This part houses the travel gears of a welding carriage, 300 a year, amid heat and spatter. Datum: underside, midway between the axles; y rearward. A base plate lies on z 26, joined at (±46, 33) by M6. A cover closes z 0, joined at (±63, -22) by M4 and located at (±62, 26) by 5 mm dowels. Axles stand at (±44, 0); each runs in a 6200 bearing at z 13 to 22, under 350 N, and its 14 mm head enters from above. Their gears are 45 mm over the tips; the motor's, at (0, 12.5), is 52.5. All fill z 0 to 13. The 5 N m motor sits on top: pilot 25 by 2.5, four M4 on 32, gear hub 16. Guide rods, 10 mm, end at (±28, 33, 14). A bracket meets x 70, with M6 at y 16 and 36, z 19.

Bearings, motor and rods must all agree in position, so I mill one block of 6061-T6, 140 by 72 by 26 mm, and bore it. At 300 a year a casting would not repay its pattern.

The gears lie in one pocket, 13 mm deep and open below, with 0.8 mm round their tips. The bearing seats continue upward from it, 0.02 mm under 30 mm for a press fit. Above each seat a 22 mm hole leaves a 4 mm ledge for the outer ring and lets the axle's head pass once the bearing is home.

On top, a 25.05 mm recess centres the motor. An 18 mm bore below it keeps the gear's 16 mm hub off the case. The motor's screws go in from the pocket, with sunk heads. The rear face stands at y 43, which gives each guide rod a reamed seat 10 mm deep.

The model, in build123d:

```python
"""Gear case."""

import math
from functools import cache
from build123d import *

BASE_W = 140
BASE_T = 12
DECK = 76  # top of the base plate; like CLAMP_Z and BRACKET_SCREW_Z, measured from a level 38 below the case's underside
CASE_FRONT, CASE_BACK, CASE_H = -29, 43, 26
CASE_TOP = DECK - BASE_T
CASE_BOTTOM = CASE_TOP - CASE_H
CASE_SCREWS = [(-46, 33), (46, 33)]
COVER_SCREWS = [(-63, -22), (63, -22)]
CASE_DOWELS = [(-62, 26), (62, 26)]
DOWEL_D = 5
WHEEL_X = 44
MODULE = 1.5
AXLE_TEETH = 28
MOTOR_TEETH = 33
GEAR_L = 13
HUB_D = 16
GEAR_ROOM = 0.8
MOTOR_Y = math.sqrt((MODULE * (AXLE_TEETH + MOTOR_TEETH) / 2) ** 2 - WHEEL_X**2)
AXLE_BEARING = (10, 30, 9, 16.4)  # 6200-2RS: bore, outside, width, inner ring's shoulder
SEAT_PRESS = 0.02
MOTOR_PILOT_D, MOTOR_PILOT_H, MOTOR_PCD = 25, 2.5, 32
CLAMP_Z = 52
GUIDE_X = 28
GUIDE_D = 10
GUIDE_SEAT = 10
WEIGHT_Y = 26
BRACKET_SCREW_Z = 57
BRACKET_SCREW_PITCH = 20
PITCH = {3: 0.5, 4: 0.7, 5: 0.8, 6: 1, 8: 1.25, 10: 1.5, 12: 1.75}
CLEARANCE = {3: 3.4, 4: 4.5, 5: 5.5, 6: 6.6, 8: 9, 10: 11}
TAP_DRILL = {3: 2.5, 4: 3.3, 5: 4.2, 6: 5, 8: 6.8, 10: 8.5, 12: 10.2}
COUNTERBORE = {4: 7.5, 5: 9, 6: 11, 8: 14}
DRILL_POINT = 140
HIGH = (Align.CENTER, Align.CENTER, Align.MAX)
CUT = Mode.SUBTRACT
DOWN = (0, 0, -1)
RIGHT = (1, 0, 0)
BACK = (0, 1, 0)


def tan(degrees):
    return math.tan(math.radians(degrees))


def facing(way, point, across=None):
    """A place whose z points the given way."""
    return Plane(point, x_dir=across, z_dir=way).location


def plain_hole(d, depth):
    Cylinder(d / 2, depth, align=HIGH, mode=CUT)


def blind_hole(d, depth):
    plain_hole(d, depth)
    with Locations((0, 0, -depth)):
        Cone(0, d / 2, d / 2 / tan(DRILL_POINT / 2), align=HIGH, mode=CUT)


def tapped_hole(d, depth):
    plain_hole(d, depth)
    blind_hole(TAP_DRILL[d], depth + 3 * PITCH[d])


def pilot(d):
    """The stock drill that goes before a reamer."""
    return round(d - 0.2, 1) if d < 13 else round(d) - 0.5


def reamed_hole(d, depth):
    plain_hole(d, depth)
    blind_hole(pilot(d), depth + 1)


def sunk_hole(d, depth, sink):
    plain_hole(CLEARANCE[d], depth)
    plain_hole(COUNTERBORE[d], sink)


def lead_in(d, size=0.4):
    Cone(d / 2, d / 2 + size, size, align=HIGH, mode=CUT)


def tip_radius(teeth):
    return MODULE * (teeth / 2 + 1)


def gear_room(teeth):
    return 2 * (tip_radius(teeth) + GEAR_ROOM)


@cache
def make_gear_case():
    """Open below: the gears lie in its pocket, the upper bearings in its roof, and the motor stands on it."""
    outside, width = AXLE_BEARING[1:3]
    with BuildPart() as case:
        with BuildSketch() as plan:
            with Locations((0, CASE_FRONT)):
                Rectangle(BASE_W, CASE_BACK - CASE_FRONT, align=(Align.CENTER, Align.MIN))
            chamfer(plan.vertices(), 0.5)
        extrude(amount=CASE_H)
        with BuildSketch() as pocket:
            with Locations((-WHEEL_X, 0), (WHEEL_X, 0)):
                Circle(gear_room(AXLE_TEETH) / 2)
            with Locations((0, MOTOR_Y)):
                Circle(gear_room(MOTOR_TEETH) / 2)
            fillet([v for v in pocket.vertices() if abs(v.X) < WHEEL_X and v.Y > MOTOR_Y + 1 or abs(v.X) < WHEEL_X and v.Y < -1], 3)
        extrude(amount=GEAR_L, mode=CUT)
        with Locations(*[facing(DOWN, (s * WHEEL_X, 0, GEAR_L)) for s in (-1, 1)]):
            plain_hole(outside - SEAT_PRESS, width)  # seat of a 6200 bearing
            plain_hole(outside - 8, CASE_H - GEAR_L)  # the axle goes in from above, once its bearing is pressed home
            lead_in(outside - SEAT_PRESS)
        with Locations((0, MOTOR_Y, CASE_H)):
            plain_hole(MOTOR_PILOT_D + 0.05, MOTOR_PILOT_H + 0.5)
            plain_hole(HUB_D + 2, CASE_H)  # the gear's hub bears on the shaft's shoulder alone
            lead_in(MOTOR_PILOT_D + 0.05, 0.3)
        with Locations(facing(DOWN, (0, MOTOR_Y, GEAR_L), RIGHT)), PolarLocations(MOTOR_PCD / 2, 4, 45):
            sunk_hole(4, CASE_H - GEAR_L, 4.5)
        with Locations(*[(x, y, CASE_H) for x, y in CASE_SCREWS]):
            plain_hole(CLEARANCE[6], CASE_H)
        with Locations(*[facing(DOWN, (x, y, 0)) for x, y in COVER_SCREWS]):
            plain_hole(TAP_DRILL[4], CASE_H)
            plain_hole(4, 11)
        with Locations(*[facing(DOWN, (x, y, 0)) for x, y in CASE_DOWELS]):
            reamed_hole(DOWEL_D, 8)
        with Locations(*[facing(BACK, (s * GUIDE_X, CASE_BACK, CLAMP_Z - CASE_BOTTOM)) for s in (-1, 1)]):
            reamed_hole(GUIDE_D, GUIDE_SEAT)
            lead_in(GUIDE_D)
        with Locations(*[facing(RIGHT, (BASE_W / 2, WEIGHT_Y + s * BRACKET_SCREW_PITCH / 2, BRACKET_SCREW_Z - CASE_BOTTOM)) for s in (-1, 1)]):
            tapped_hole(6, 12)
    return case.part


result = make_gear_case()
```
